Please design the mouth of a ducted turbine pod on a neutrally buoyant pipe robot. All z values are from the pod's gimbal centre, rising towards the mouth.

The shell has an internal M121 × 1.5 thread from z = 79 to its end face at z = 87. A loose duct liner, 102 mm bore and 106 outside, ends at z = 92. This part must press on that end to clamp the pod's stack. It must also shut in a foam ring, 106.4 to 118.8 mm in diameter, that ends at z = 79.

A silicone bumper ring, 118.6 × 123.4 × 2.5 mm, sits against the shell's face and should be squeezed to 2.2 mm so that it keeps the thread tight.

Water should enter the duct smoothly. The mouth takes the first bump: 1.5 kg at 0.6 m/s, or 0.27 J. Crews undo it by hand. Stay within z = 120 and radius 65. Drinking water; 80 a year.

Polypropylene is lighter than water, so this ring adds lift, and it dents rather than cracks in a 0.27 J bump. At 80 a year it is turned; thread and seat come first, then the outer faces with the thread held in soft jaws.

The male thread runs from z = 79.5 to 86.7, about four full turns, and its end face covers the foam with 0.5 mm to spare. Behind it a 118.6 mm neck carries the bumper ring. The shoulder stands at z = 89.2, which leaves the ring its 2.2 mm.

Inside, a 106.2 mm seat slips over the liner and stops on its end at z = 92. From there the bore opens on a 24 mm arc from 102 to 110 mm at z = 103.5. The outside curves in from 124.6 mm to meet it in a 1.8 mm rim with both edges rounded 0.8.

Eight finger hollows in the outside give a hand something to turn the ring by. They are 10 mm wide and 1.5 mm deep, from z = 91 to 100, with their edges rounded 0.8. A smooth outside would leave wet fingers only friction while the squeezed silicone holds the thread, and it leans in by 18° there: below a friction of 0.33, a squeeze slides off towards the rim. The hollows' sides give the fingers a hold for turning, and their closed ends leave the shoulder whole. They hardly stop that slide, though: towards the rim the floor rises again by only 0.1 mm, so wet fingers should also press a little towards the shell as they turn. A 20 mm ball cutter sinks them from the side after turning, with the thread still in the soft jaws. At least 5 mm of wall stays between them and the bore.

The part in CadQuery (millimetres):

```python
"""Lip."""

import cadquery as cq

LEAD_IN = 0.5
SHELL_END = 87
MOUTH_RING_T = 2.5
MOUTH_RING_GAP = 2.2
LIP_R, LIP_END, LIP_ARC, RIM_R, RIM_BORE_R, BELL_MOUTH_ARC = 62.3, 103.5, 26, 56.8, 55, 24
DUCT_R, SEAM_AT = 51, 92
DUCT_OUT_R = 53
SLIP = 0.1
LIP_THREAD_R = 60.5
LIP_START = 79.5
LIP_RELIEF_R = 59.3
GRIPS, GRIP_BALL_R, GRIP_BALL_AT_R, GRIP_BALL_AT, GRIP_EDGE = 8, 10, 69.1, 98.3, 0.8  # finger hollows, 1.5 deep: where the ball cutter's centre stops
LIP_SHOULDER = SHELL_END + MOUTH_RING_GAP
LIP_RUN_OUT = LIP_SHOULDER - MOUTH_RING_T

shoulder, run_out, seat = LIP_SHOULDER, LIP_RUN_OUT, DUCT_OUT_R + SLIP
part = (
    cq.Workplane("XZ")
    .moveTo(seat, LIP_START + LEAD_IN)
    .lineTo(seat + LEAD_IN, LIP_START)
    .lineTo(LIP_THREAD_R - 1, LIP_START)
    .lineTo(LIP_THREAD_R, LIP_START + 1)
    .lineTo(LIP_THREAD_R, run_out)
    .lineTo(LIP_RELIEF_R, run_out)
    .lineTo(LIP_RELIEF_R, shoulder)
    .lineTo(LIP_R, shoulder)
    .radiusArc((RIM_R, LIP_END), -LIP_ARC)
    .lineTo(RIM_BORE_R, LIP_END)
    .radiusArc((DUCT_R, SEAM_AT), -BELL_MOUTH_ARC)
    .lineTo(seat, SEAM_AT)
    .close()
    .revolve(360, (0, 0, 0), (0, 1, 0))
    .faces(">Z").edges().fillet(0.8)
)

# finger hollows, to undo it by hand
balls = (
    cq.Workplane("XY", origin=(0, 0, GRIP_BALL_AT))
    .polarArray(GRIP_BALL_AT_R, 180 / GRIPS, 360, GRIPS)
    .sphere(GRIP_BALL_R)
)
part = part.cut(balls).faces("%SPHERE").edges().fillet(GRIP_EDGE)

result = part
```
